- Closes the front of a card connector and keeps its eight circuit boards upright and at pitch while a receptacle slides between their upper and lower edges.
- Datum: x = 0 at the card's edge, running back; y = 0 at the first board; z = 0 on the card.
- Boards: 0.40 ±0.04 thick, every 1.80 mm, tips at x = -10, edges at z = -3.0 and 13.85. A land at z = 13.94 behind x = 10.1 must be held down.
- Base: sides y = -2.64 and 13.44; front face x = 0; shelf z = 3.5, x = 0 to 1.4; back wall from x = 11.5 to 12.3, top at z = 14.7; in front of it a ledge from x = 11.0, top at z = 10.85.
- Holes in the base at y = 0.9, 6.3, 11.7: 0.92 by 1.3 deep in the front face, z = 1.4; 1.1 through the back wall, z = 12.0.
- Fitted from the front, after the boards.
- Loads: 420 N down from a flat tool; 40 N forward pull.
- Next module at y = 13.56. 105 °C, V-0.
- 100,000 a year; two mould slides at most.

The boards decide the draw direction. The cover is moulded in PPS-GF40 along their length. For each board, steel blades from both mould halves meet at the front wall's face and form an aperture of 0.46 mm, grooves in the two shrouds and a slot under the roof. One slide makes the top flat for the press tool.

The front wall stands on the base's shelf and carries the 420 N. A rib in each roof slot has its crest at z = 13.9, so it crushes 0.04 mm on the board's land and holds it down.

Three hexagonal pegs, 1.0 mm over corners, press into the front holes and stop the cover rocking. Three round pegs pass through the back wall and are heat staked into heads 1.7 mm across, which take the pull without hooks or undercuts.

The margin beside the first board would be 2.4 mm thick, so a 0.5 mm core splits it. Outside the last board only 0.6 mm is left; a tall bar there would fill badly, so two lugs 1.2 mm high guide that board.

Beside the card's edge the back of the front wall is set back to x = -0.25. At x = 0 it would leave no gap, and a card routed 0.1 or 0.2 mm long would jam on it as the connector is pressed down; the set-back leaves 0.05 mm beside the longer one. It starts at z = 0.1, so that the wall doesn't bear on a long card. The wall is 1.25 mm thick there, and still covers the boards, which below the card's face end at x = -0.3.

CAD program (CadQuery, mm):

```python
"""Cover.

The origin is not the brief's: here the card's edge is at x = 7.5, the first wafer (board) at y = -5.4, the card's face at z = 3.7.
"""

from math import radians, tan
import cadquery as cq

WIDTH, LENGTH, HEIGHT = 16.08, 19.8, 18.4  # 0.12 is left to the next module of the row
MARGIN = 2.64  # from the near side to the first wafer
STEP_X, SEAT_Z = 7.5, 3.7  # the card's edge and face
CARD_GAP = 0.25  # the front wall's set-back, for a card routed long
PLAY = 0.1  # where two pieces are not to touch
DRAFT = 0.5  # on the long faces that the moulds slide along
PITCH = 1.8
COLUMNS = [MARGIN - WIDTH / 2 + PITCH * i for i in range(8)]
WAFER_LOW, WAFER_TOP = 0.7, 17.55
MIDDLE_Z = (WAFER_LOW + WAFER_TOP) / 2
BACK_X = 18.95
SLOT, HEADROOM = 0.46, 0.05  # a wafer's slot in base and cover; above and below its nose
ROOF_RIB = 0.2
CREST_Z = WAFER_TOP + HEADROOM
WALL_X, WALL_BACK, COVER_END = 6, 8.7, BACK_X + 0.08
HOOD_X = 0.5  # tip of the upper shroud
LIP_Z, HOOD_Z = 0.9, 17.35  # the shrouds' inner faces
LEAD_L, LEAD_H = 0.45, 0.25
SKIRT_Z, SKIRT_CORNER = 14.7, 0.6
ROOF_END, ROOF_SLOPE_L, ROOF_SLOPE_H = 18.3, 1, 0.45
SHELF_Z = 7.2  # the front wall stands on the base here
CHANNEL_W, CHANNEL_D = 0.6, 0.05  # under the lower shroud, shallow enough to fill
LUG_H = 1.2
CORE_W, CORE_Y, SKIN = 0.5, -6.85, 1  # hollow in the wide margin of cover and base
PEG_YS = [y + PITCH / 2 for y in COLUMNS[::3]]
PEG_D, PEG_LEAD = 1, 0.15
HEX_Z = 5.1
HEX_L = 1.2
STAKE_Z, STAKE_HOLE, HEAD_D, HEAD_H = 15.7, 1.1, 1.7, 0.3  # three are heat staked, and swell to fill their holes


def lean(length):
    """How far a drafted face falls back over this length."""
    return length * tan(radians(DRAFT))


def drafted(center, width, height, length, widen=True):
    """Block along X from a rectangle about center, widening or narrowing by the draft."""
    growth = 2 * lean(abs(length)) * (1 if widen else -1)
    return (
        cq.Workplane("YZ", origin=center)
        .rect(width, height)
        .workplane(offset=length)
        .rect(width + growth, height + growth)
        .loft(ruled=True)
    )


staked = True

# Block, drafted both ways from the front wall
block_center = (WALL_X, 0, (HEIGHT + SKIN) / 2)
cover = drafted(block_center, WIDTH, HEIGHT + SKIN, LENGTH, widen=False).union(
    drafted(block_center, WIDTH, HEIGHT + SKIN, -LENGTH, widen=False)
)

# Side outline: front wall, skirt, the shrouds with their lead-ins, and a flat roof for the press tool
outline = (
    cq.Workplane("XZ")
    .polyline([
        (0, 0), (STEP_X - CARD_GAP, 0), (STEP_X - CARD_GAP, SEAT_Z + PLAY), (STEP_X, SEAT_Z + PLAY),
        (STEP_X, SHELF_Z), (WALL_BACK, SHELF_Z), (WALL_BACK, SKIRT_Z - SKIRT_CORNER),
        (WALL_BACK + SKIRT_CORNER, SKIRT_Z - lean(COVER_END - WALL_BACK)), (COVER_END, SKIRT_Z),
        (COVER_END, HOOD_Z), (ROOF_END, HOOD_Z), (ROOF_END, HEIGHT - ROOF_SLOPE_H), (ROOF_END - ROOF_SLOPE_L, HEIGHT),
        (HOOD_X, HEIGHT), (HOOD_X, HOOD_Z + LEAD_H), (HOOD_X + LEAD_L, HOOD_Z + lean(WALL_X)),
        (WALL_X - LEAD_L, HOOD_Z), (WALL_X, HOOD_Z - LEAD_H), (WALL_X, LIP_Z + LEAD_H), (WALL_X - LEAD_L, LIP_Z),
        (LEAD_L, LIP_Z - lean(WALL_X)), (0, LIP_Z - LEAD_H),
    ])
    .close()
    .extrude(WIDTH, both=True)
)
cover = cover.intersect(outline)

# One aperture a wafer, running on as grooves in the shrouds and a slot under the roof
for y in COLUMNS:
    for length in (LENGTH, -LENGTH):
        cover = cover.cut(
            drafted((WALL_X, y, MIDDLE_Z), SLOT, WAFER_TOP - WAFER_LOW + 2 * HEADROOM, length)
        )

# Hollow in the wide margin
core_h = HOOD_Z - LIP_Z - SKIN
cover = cover.cut(
    drafted((WALL_X + SKIN, CORE_Y, LIP_Z + LEAD_H + core_h / 2), CORE_W, core_h, LENGTH)
)

# The narrow margin has no skirt
cover = cover.cut(
    drafted((STEP_X, COLUMNS[-1] + PITCH / 2, (SHELF_Z + HOOD_Z) / 2), PITCH, HOOD_Z - SHELF_Z, LENGTH)
)

# Lugs outside the last wafer
cover = cover.cut(
    drafted(
        (WALL_X, COLUMNS[-1] + PITCH / 2, MIDDLE_Z), PITCH, HOOD_Z - LIP_Z - 2 * LUG_H, STEP_X - WALL_X
    )
)

# Crush rib along the roof of each slot: its crest stays level as the roof drafts away
for y in COLUMNS:
    cover = cover.union(
        cq.Workplane("YZ", origin=(WALL_X, y, CREST_Z))
        .polyline([(0, 0), (ROOF_RIB, ROOF_RIB), (-ROOF_RIB, ROOF_RIB)])
        .close()
        .extrude(ROOF_END - WALL_X)
    )

# Channels under the lower shroud
for y in PEG_YS:
    cover = cover.cut(drafted((WALL_X, y, 0), CHANNEL_W, 2 * CHANNEL_D, -WALL_X))

# Lower pegs
lower_pegs = (
    cq.Workplane("YZ", origin=(STEP_X, 0, 0))
    .pushPoints([(y, HEX_Z) for y in PEG_YS])
    .polygon(6, PEG_D)
    .extrude(HEX_L)
    .faces(">X")
    .edges()
    .chamfer(PEG_LEAD)
)
cover = cover.union(lower_pegs)

# Upper pegs; as moulded, they are longer by what fills the holes and makes the heads
rivet = [(COVER_END, STAKE_HOLE, LENGTH - COVER_END), (LENGTH, HEAD_D, HEAD_H)]
moulded = [(COVER_END, PEG_D, sum(length * (d / PEG_D) ** 2 for x, d, length in rivet))]
for x, d, length in rivet if staked else moulded:
    cover = cover.union(
        cq.Workplane("YZ", origin=(x, 0, 0))
        .pushPoints([(y, STAKE_Z) for y in PEG_YS])
        .circle(d / 2)
        .extrude(length)
    )
cover = cover.faces(">X").edges().chamfer(PEG_LEAD)

result = cover
```
